A wall must part the supply cubicle's front from its live bars: 200 a year. x runs from the cubicle's left side, y from the frame's face, z from the floor.

- Front face at y 335, from the floor sheet (z 41.5) to a deck at z 1,933. Side sheets at x 41.5 and 758.5; M5 screws at y 350, z 276, 1,150, 1,914.5.
- The 1,250 A breaker's terminals pass at x 285, 400, 515, each 60 wide, z 1,320 and 1,435. Clearance: 8.
- Its deck's rear lip, 2.28 thick, meets the wall with its lower edge at z 1,130. Carry half of the 70 kg there.
- A clear screen, 508 x 320, with its middle at x 400, z 852, shows the isolator, whose middle is at z 778. Terminals below z 698 stay live and must stay covered.
- Earth and neutral cores: 360 x 90 at x 400, z 115. An aluminium gland plate, 390 x 120, drilled for the cores, closes the rest from the rear; its two 4.2 mm tapping screws are at x 212.5 and 587.5.
- Wires: 40 mm grommet holes at x 620, z 1,866 and x 120, z 990 and 1,691.

One window, 370 x 240 mm, surrounds all six breaker terminals. Separate holes would put a steel ring round each phase, and 1,250 A would heat it. The window also leaves 40 mm beside the outer terminals, well above the required 8.

The wall is 1.9 mm galvanised sheet, punched and folded. Its two 28 mm flanges point to the rear and take the side screws.

Two ledges, 20 mm wide, are lanced from the sheet and turned forward under the deck's lip. Each carries 70 x 9.81 / 4 = 172 N. At the lip's outer edge that bends the root with 172 x 2.28 / 12 = 33 MPa, so no bracket is needed.

The isolator's window is 460 x 272 mm. It starts at z 716, above the terminals that stay live, and leaves the clear screen a lap of 24 mm for its four screws.

Pairs of small slots along the wires' routes take cable ties on either face.

The model, in build123d:

```python
"""Incomer partition."""

import math
from itertools import accumulate
from build123d import *

WIDTH = 800
HEIGHT = 2200
MIDDLE = WIDTH / 2
PANEL_T = 1.52
WALL_T = 1.9
SCREW_HOLE = 5.5
SMALL_PILOT = 3.3
UP = (0, 0, 1)
DOWN = (0, 0, -1)
FRONT = (0, -1, 0)
LEFT = (-1, 0, 0)
RIGHT = (1, 0, 0)
POST_W = 40
SILL_H = 40
RAIL_H = 40
FLOOR_TOP = SILL_H + PANEL_T
LOW_DECK, MID_DECK, TOP_DECK = 296, 1170, 1934.5  # upper faces
DECK_RAILS = [z - RAIL_H / 2 for z in (LOW_DECK, MID_DECK, TOP_DECK)]
INNER_L, INNER_R = POST_W + PANEL_T, WIDTH - POST_W - PANEL_T
BREAKER_BACK, BAY_BACK = 335, 415  # faces of the partitions
FLANGE = 28
FLANGE_HOLE = 15  # from a flange's heel to its holes
LANCE_W, LEDGE_L, DECK_LEDGE_XS, DECK_REAR_LIP = 20, 10, (220, 580), 40  # lanced ledges under decks and shelves
LOW_BAR_OPENING = (MIDDLE, 115, 360, 90)  # x, z, width, height: neutral and earth cores pass forward to their bars
GLAND_LAP = 15
SCREEN_Z = 852
SCREEN_W = 460
SCREEN_H = 272
SCREEN_LAP = 24
GROMMET_HOLE = 40
DECK_SLOTS = 11
GAS_VENT_XS, GAS_VENT_Z = (145, 615), 1090  # the feeder's breaker vents to the rear, beside its risers
GAP = 2.5
HEADER_H = 64
STACK_BOTTOM, STACK_TOP = 143, 1928
VENT_DOOR, TOP_DOOR = (12, STACK_BOTTOM - GAP), (1939, HEIGHT - HEADER_H - GAP)
INCOMER_DOOR = (1123, STACK_TOP)
ISOLATOR_DOOR = (STACK_BOTTOM, INCOMER_DOOR[0] - GAP)
SLOT_W = 2.4
SLOT_L = 68
SLOT_PITCH = 11
VENT_Z = 74
LOCK_X, VENT_LOCK_X, CABLE_LOCK_X = 732, 750, 650
METER_PITCH = 116
INCOMER_METER_Z, INCOMER_LAMP_Z, LOWER_METER_Z, FEEDER_LAMP_Z = 1781, 1647, 957, 828
INCOMER_DISPLAY_X, FEEDER_DISPLAY_X = 220, 336
MEDIUM = 172.5
LARGE = 195
SHORT_STACK = (MEDIUM, MEDIUM, LARGE, LARGE)
FRONT_DROP = 4
POLE_PITCH = 115
POLE_XS = [MIDDLE + k * POLE_PITCH for k in (-1, 0, 1)]
CT_T = 30
INCOMER_CT_Z = 1060
FEEDER_CT_Z = 378
COMB_Z = 1955
ACB_W = 400
ACB_BASE = -171
PAD_ZS = (-21, 94)
INCOMER_Z, FEEDER_Z = MID_DECK - ACB_BASE, LOW_DECK - ACB_BASE
TIE_SLOT = (7, 3.5)
TIE_BAR = 5
TIE_PITCH = 200
STRIP_X = 300
UPPER_RUN = 525
LOWER_RUN = 350
ACB_RUN = 260
CT_RUN_X, TAP_RUN_X, SUPPLY_RUN_X = 120, 620, 690
BREAKERS = {  # middle, current transformers and their poles, voltage taps
    "Incomer": dict(z=INCOMER_Z, ct_z=INCOMER_CT_Z, measured=(0, 1, 2), tap_z=1025),
    "Feeder": dict(z=FEEDER_Z, ct_z=FEEDER_CT_Z, measured=(1,), tap_z=820),
}


def shelves(stack):
    """The height of each shelf's upper face, from the top down."""
    return [STACK_TOP + GAP + FRONT_DROP - drop for drop in accumulate(size + GAP for size in stack)]


def row(count, pitch, middle=0):
    return [middle + (k - (count - 1) / 2) * pitch for k in range(count)]


def partition_ties(kind):
    """(x, z, along) of the ties on a breaker's partition, for each of its runs."""
    z, tap_z, ct_z = BREAKERS[kind]["z"], BREAKERS[kind]["tap_z"], BREAKERS[kind]["ct_z"] + CT_T / 2

    def rising(x, low, grommet):
        return [(x, high, UP) for high in range(grommet - 60, int(low) + 60, -TIE_PITCH)][::-1]

    return {"tap": [(x + 55, tap_z, RIGHT) for x in POLE_XS],
            "tap riser": rising(TAP_RUN_X, tap_z, z + UPPER_RUN),
            "ct": [(x - 55, ct_z, LEFT) for x in POLE_XS[::-1]] if kind == "Incomer" else [(MIDDLE - ACB_W / 2 - 20, ct_z, LEFT)],
            "ct riser": rising(CT_RUN_X, ct_z, z + LOWER_RUN),
            "upper": [(x, z + UPPER_RUN, LEFT) for x in (STRIP_X - 80, CT_RUN_X)],
            "lower": [(x, z + LOWER_RUN, LEFT) for x in (TAP_RUN_X, MIDDLE, STRIP_X - 70)],
            "breaker": [(CT_RUN_X, z + ACB_RUN, LEFT)],
            "supply": [(SUPPLY_RUN_X, high, DOWN) for high in ((TOP_DECK if kind == "Incomer" else MID_DECK) - 75, z + LOWER_RUN + 50)]}


def partition_grommets(kind):
    """For the voltage taps, the current transformers' wires, and those of the isolator door's voltmeter."""
    z = BREAKERS[kind]["z"]
    return [(TAP_RUN_X, z + UPPER_RUN), (CT_RUN_X, z + LOWER_RUN)] + [(CT_RUN_X, DOORS["Isolator door"]["loom"][1])] * (kind == "Incomer")


def gland_screws(opening):
    x, y, w, _ = opening
    return [(x + side * (w + GLAND_LAP) / 2, y) for side in (-1, 1)]


SCREEN_SCREWS = [(MIDDLE + i * (SCREEN_W + SCREEN_LAP) / 2, SCREEN_Z + j * (SCREEN_H + SCREEN_LAP) / 2) for i in (-1, 1) for j in (-1, 1)]
SHORT_BOTTOM = shelves(SHORT_STACK)[-1] - FRONT_DROP
DOORS = {
    "Vent door": dict(span=VENT_DOOR, locks=[(VENT_LOCK_X, VENT_Z)], hinges=(60, 115), vent=True),
    "Top door": dict(span=TOP_DOOR, locks=[(LOCK_X, 2042)], hinges=(1980, 2090)),
    "Isolator door": dict(span=ISOLATOR_DOOR, locks=[(LOCK_X, 334), (LOCK_X, 981)], hinges=(260, 1000), meters=[(MIDDLE, LOWER_METER_Z)], isolator=True,
                          loom=(890, 990), earth=520),
    "Incomer door": dict(span=INCOMER_DOOR, locks=[(LOCK_X, 1309), (LOCK_X, 1837)], hinges=(1240, 1820), breaker=INCOMER_Z, lamps=INCOMER_LAMP_Z,
                         displays=[(INCOMER_DISPLAY_X, INCOMER_METER_Z)], meters=[(INCOMER_DISPLAY_X + k * METER_PITCH, INCOMER_METER_Z) for k in (1, 2, 3)],
                         loom=(1710, INCOMER_Z + UPPER_RUN), earth=1380),
    "Feeder door": dict(span=(STACK_BOTTOM, SHORT_BOTTOM - GAP), locks=[(LOCK_X, 334), (LOCK_X, 981)], hinges=(220, 1060), breaker=FEEDER_Z, lamps=FEEDER_LAMP_Z,
                        displays=[(FEEDER_DISPLAY_X, LOWER_METER_Z)], meters=[(FEEDER_DISPLAY_X + METER_PITCH, LOWER_METER_Z)],
                        loom=(890, FEEDER_Z + UPPER_RUN), earth=520),
    "Short cable door": dict(span=(SHORT_BOTTOM, STACK_TOP), locks=[(CABLE_LOCK_X, 1527)], hinges=(1290, 1820), cable=True),
    "Tall cable door": dict(span=(STACK_BOTTOM, STACK_TOP), locks=[(CABLE_LOCK_X, 532), (CABLE_LOCK_X, 1486)], hinges=(260, 1040, 1820), cable=True),
}
ADD, CUT = Mode.ADD, Mode.SUBTRACT
WAYS = {"X": (1, 0, 0), "Y": (0, 1, 0), "Z": (0, 0, 1)}


def plane(axis, at):
    return {"X": Plane.YZ.offset(at), "Y": Plane.XZ.offset(-at), "Z": Plane.XY.offset(at)}[axis]


def prism(sketch, axis, start, end, mode=ADD, draft=0):
    """Extrudes a sketch along an axis; with draft it narrows toward the end."""
    way = Vector(WAYS[axis]) * math.copysign(1, end - start)
    faces = [face if face.normal_at().dot(way) > 0 else -face for face in (plane(axis, start) * sketch).faces()]
    extrude(faces, amount=abs(end - start), dir=way, taper=draft, mode=mode)


def pattern(sketch, points):
    return Sketch([Pos(*point) * sketch.face() for point in points])


def circles(d, points=((0, 0),)):
    with BuildSketch() as sketch:
        Circle(d / 2)
    return pattern(sketch, points)


def rectangles(w, h, points=((0, 0),), r=0):
    with BuildSketch() as sketch:
        RectangleRounded(w, h, r) if r else Rectangle(w, h)
    return pattern(sketch, points)


def outline(points):
    with BuildSketch() as sketch:
        with BuildLine():
            Polyline(*points, close=True)
        make_face()
    return sketch.sketch


def folded(points, t, radius=None):
    """The section of a folded sheet: one face follows the points, the metal lies to their left; the inside radius is one thickness unless given."""
    radius, corners = radius or t, [Vector(*p) for p in points]
    ways = [(b - a).normalized() for a, b in zip(corners, corners[1:])]
    lefts = [Vector(-way.Y, way.X) for way in ways]
    with BuildSketch() as sketch:
        with BuildLine():
            for side in (0, t):
                last = corners[0] + lefts[0] * side
                for corner, before, after, left, next_left in zip(corners[1:], ways, ways[1:], lefts, lefts[1:]):
                    turn = math.atan2(before.cross(after).Z, before.dot(after))
                    reach = radius + t if turn > 0 else -radius
                    centre = corner - before * (reach * math.tan(turn / 2)) + left * reach
                    arc = [centre - n * (reach - side) for n in (left, (left + next_left).normalized(), next_left)]
                    if (arc[0] - last).length > 1e-6:
                        Line(last, arc[0])
                    ThreePointArc(*arc)
                    last = arc[2]
                Line(last, corners[-1] + lefts[-1] * side)
            for k in (0, -1):
                Line(corners[k], corners[k] + lefts[k] * t)
        make_face()
    return sketch.sketch


def holes(d, points, axis, start, end):
    prism(circles(d, points), axis, start, end, CUT)


def lances(places, width, opening, tab, t):
    """Tabs cut from a sheet on three sides. Each place is a plane at the root, on the sheet's face, with x along the cut tab; tab: its section in that x and z."""
    for section, mode in ((outline([(opening[0], 0), (opening[1], 0), (opening[1], -t), (opening[0], -t)]), CUT), (outline(tab), ADD)):
        extrude([place.location * (Plane.XZ * section.face()) for place in places], width / 2, both=True, mode=mode)


def ledges(points, outward, t, facing=UP):
    """Lances turned out square; the points lie on their bearing faces."""
    reach = LEDGE_L - t / 2
    lances([Plane(point, facing, outward) for point in points], LANCE_W, (0, reach), [(-t, 0), (0, 0), (0, reach), (-t, reach)], t)


def tie_slots(ties, *sheet):
    """Two slots to each tie, which holds wires on either face."""
    reach = (TIE_BAR + TIE_SLOT[1]) / 2
    prism(rectangles(*TIE_SLOT, [(x, z + side * reach) for x, z, along in ties if along[0] for side in (-1, 1)]), "Y", *sheet, CUT)
    prism(rectangles(*TIE_SLOT[::-1], [(x + side * reach, z) for x, z, along in ties if along[2] for side in (-1, 1)]), "Y", *sheet, CUT)


def partition(y, bottom, top):
    """The wall before the bus room, with two flanges to the rear."""
    prism(folded([(INNER_L, y + FLANGE), (INNER_L, y), (INNER_R, y), (INNER_R, y + FLANGE)], WALL_T), "Z", bottom, top)
    holes(SCREW_HOLE, [(y + FLANGE_HOLE, z) for z in DECK_RAILS if bottom < z < top], "X", INNER_L, INNER_R)


PARTITIONS = {  # face, bottom, top
    "Incomer partition": (BREAKER_BACK, FLOOR_TOP, TOP_DECK - PANEL_T),
    "Feeder partition": (BREAKER_BACK, FLOOR_TOP, MID_DECK - PANEL_T),
    "Short bay partition": (BAY_BACK, MID_DECK - RAIL_H, COMB_Z + FLANGE_HOLE),
    "Tall bay partition": (BAY_BACK, FLOOR_TOP, COMB_Z + FLANGE_HOLE),
}


def deck_ledges(kind):
    return [(x, BREAKER_BACK, BREAKERS[kind]["z"] + ACB_BASE - DECK_REAR_LIP) for x in DECK_LEDGE_XS]


kind = "Incomer"

sheet = (BREAKER_BACK, BREAKER_BACK + WALL_T)
with BuildPart() as wall:
    partition(*PARTITIONS[kind + " partition"])
    prism(rectangles(370, 240, [(MIDDLE, BREAKERS[kind]["z"] + sum(PAD_ZS) / 2)], r=6), "Y", *sheet, CUT)  # one window round all six terminals
    prism(rectangles(*LOW_BAR_OPENING[2:], [LOW_BAR_OPENING[:2]], r=6), "Y", *sheet, CUT)
    holes(SMALL_PILOT, gland_screws(LOW_BAR_OPENING), "Y", *sheet)
    holes(GROMMET_HOLE, partition_grommets(kind), "Y", *sheet)
    tie_slots([tie for run in partition_ties(kind).values() for tie in run], *sheet)
    ledges(deck_ledges(kind), FRONT, WALL_T)
    if kind == "Incomer":
        prism(rectangles(SCREEN_W, SCREEN_H, [(MIDDLE, SCREEN_Z)], r=6), "Y", *sheet, CUT)
        holes(SMALL_PILOT, SCREEN_SCREWS, "Y", *sheet)
    else:
        prism(rectangles(SLOT_W, SLOT_L, [(x, GAS_VENT_Z) for middle in GAS_VENT_XS for x in row(DECK_SLOTS, SLOT_PITCH, middle)]), "Y", *sheet, CUT)

result = wall.part
```
